- Shaft and pinion of the gear that drives a servo's output. It also carries a pressed-on wheel. 20,000 a year.
- Datum: top face of the lower bush, z up. The upper bush's face is at z = 10.2. Both are brass, with a 1.5 mm bore 2.2 deep, greased.
- Output gear: 38 teeth, module 0.4, 25°, shift −0.15, centres 9.6, z = 0.2 to 5.4.
- The carried wheel is 2.7 thick and 11.3 across. It must clear a fixed hood at z = 5.6, and mesh with a pinion whose teeth span z = 5.7 to 9.0.
- Another wheel, radius 5.66, turns at z = 9.0 to 9.9 on an axis 6.75 away.
- Ratio to the output 3.8:1.
- At stall: 0.27 N·m; about 110 N on the lower journal and 80 N on the upper.

A ratio of 3.8 to a 38-tooth gear means ten teeth. They are cut directly on the shaft, which keeps a solid core 3.1 mm across and needs no press fit between the two.

The journals settle the material. At 1.48 mm across, the lower one sees 110 N × 1.1 mm / 0.318 mm³ = 380 MPa in bending. Hardened 42CrMo4 takes that, and the journals are ground after hardening to run with 0.02 mm of play.

The full teeth are 5.8 mm long, which covers the output gear and lifts the carried wheel 0.3 mm over the hood. Above them the same teeth are turned down to 4.0 mm. This stub drives the wheel through its toothed hole, so torque does not rely on friction, and the step gives the wheel a seat.

Above the wheel the shaft narrows to 1.8 mm. The neighbouring wheel then passes with 0.2 mm to spare; the 4 mm stub would foul it. A 0.2 mm fillet eases the neck's root.

CAD program (FreeCAD, mm):

```python
"""Third pinion. z = 0 is the lower end of its teeth, 0.1 mm above the lower bush's top face."""

import FreeCAD as App
import Part
from FreeCAD import Vector
from math import acos, cos, degrees, pi, radians, sin, tan

LEAD_IN = 0.3
MESHES = ((0.3, 8, 28), (0.3, 9, 36), (0.3, 9, 36), (0.4, 10, 38))
SHIFT, TOPPING, PRESSURE_ANGLE = 0.15, 0.05, 25  # pinions are shifted out and topped, wheels shifted in


def polar(radius, angle):
    return Vector(radius * cos(radians(angle)), radius * sin(radians(angle)), 0)


DECK_TOP = 11.6
UPPER_BUSH_Z = 21.8
JOURNAL_D, JOURNAL_PLAY, JOURNAL_CHAMFER, END_PLAY = 1.5, 0.02, 0.25, 0.1  # end play is at each end
LONG_BUSH = 2.2
STUB_TAPER = 0.2
NECK_R = 0.2
SLOW = dict(mesh=3, length=UPPER_BUSH_Z - DECK_TOP - 2 * END_PLAY, teeth=5.8, stub=4.0, face=2.7, neck=1.8, bush=LONG_BUSH)


def tip_d(module, teeth, shift):
    return module * (teeth + 2 + 2 * shift - 2 * TOPPING * (shift > 0))


def root_d(module, teeth, shift):
    return module * (teeth - 2.5 + 2 * shift)


def teeth_sketch(module, teeth, shift):
    """Involute teeth, the first on +x."""
    alpha = radians(PRESSURE_ANGLE)
    base, root = module * teeth * cos(alpha) / 2, root_d(module, teeth, shift) / 2
    top, start = tip_d(module, teeth, shift) / 2, max(base, root)

    def half(radius):
        roll = acos(min(base / radius, 1))
        thickness = pi / 2 + 2 * shift * tan(alpha)
        return degrees(thickness / teeth + tan(alpha) - alpha - tan(roll) + roll)

    flank = (start, (start + top) / 2, top)
    rising = [polar(r, -half(r)) for r in flank]
    falling = [polar(r, half(r)) for r in reversed(flank)]
    tooth = []
    if start > root:
        tooth.append(Part.makeLine(polar(root, -half(start)), rising[0]))
    tooth.append(Part.Arc(*rising).toShape())
    tooth.append(Part.Arc(rising[-1], Vector(top, 0, 0), falling[0]).toShape())
    tooth.append(Part.Arc(*falling).toShape())
    if start > root:
        tooth.append(Part.makeLine(falling[-1], polar(root, half(start))))
    tooth.append(Part.makeLine(polar(root, half(start)), polar(root, 360 / teeth - half(start))))
    edges = [edge.rotated(Vector(0, 0, 0), Vector(0, 0, 1), k * 360 / teeth) for k in range(teeth) for edge in tooth]
    return Part.Face(Part.Wire(edges))


def pinion_of(mesh):
    return MESHES[mesh][0], MESHES[mesh][1], SHIFT


def stub_end(gear):
    return gear["teeth"] + gear["face"]


def pinion_profile(gear):
    """Radius and height of a pinion's blank, from below: journal, teeth from z = 0, toothed stub, neck, journal."""
    tip = tip_d(*pinion_of(gear["mesh"])) / 2 + 1  # oversize, the teeth set the tip diameter
    stub, neck, journal = gear["stub"] / 2, gear["neck"] / 2, (JOURNAL_D - JOURNAL_PLAY) / 2
    seat, length, reach, bevel = gear["teeth"], gear["length"], gear["bush"] - END_PLAY, JOURNAL_CHAMFER
    end = stub_end(gear)
    return [(journal - bevel, -reach), (journal, bevel - reach), (journal, 0), (tip, 0), (tip, seat), (stub, seat), (stub, end - LEAD_IN),
            (stub - STUB_TAPER, end), (neck, end), (neck, length), (journal, length), (journal, length + reach - bevel),
            (journal - bevel, length + reach)]


gear = SLOW

outside = pinion_profile(gear)
foot, top = outside[0][1], outside[-1][1]
neck, end = gear["neck"] / 2, stub_end(gear)
corner = outside.index((neck, end))

# Half section, with the fillet at the foot of the neck
fillet_start = Vector(neck + NECK_R, 0, end)
fillet_middle = Vector(neck + NECK_R * (1 - cos(pi / 4)), 0, end + NECK_R * (1 - sin(pi / 4)))
fillet_end = Vector(neck, 0, end + NECK_R)
below = [Vector(0, 0, foot)] + [Vector(r, 0, z) for r, z in outside[:corner]] + [fillet_start]
above = [fillet_end] + [Vector(r, 0, z) for r, z in outside[corner + 1:]] + [Vector(0, 0, top), Vector(0, 0, foot)]
half = Part.Wire(
    Part.makePolygon(below).Edges
    + [Part.Arc(fillet_start, fillet_middle, fillet_end).toShape()]
    + Part.makePolygon(above).Edges
)
blank = Part.Face(half).revolve(Vector(0, 0, 0), Vector(0, 0, 1), 360)

# Turn the blank's seam into a gap between two teeth
module, teeth, shift = pinion_of(gear["mesh"])
blank.rotate(Vector(0, 0, 0), Vector(0, 0, 1), 180 / teeth)

toothed = teeth_sketch(module, teeth, shift)
toothed.translate(Vector(0, 0, foot))
pinion = blank.common(toothed.extrude(Vector(0, 0, top - foot)))

result = pinion
Part.show(result)
```
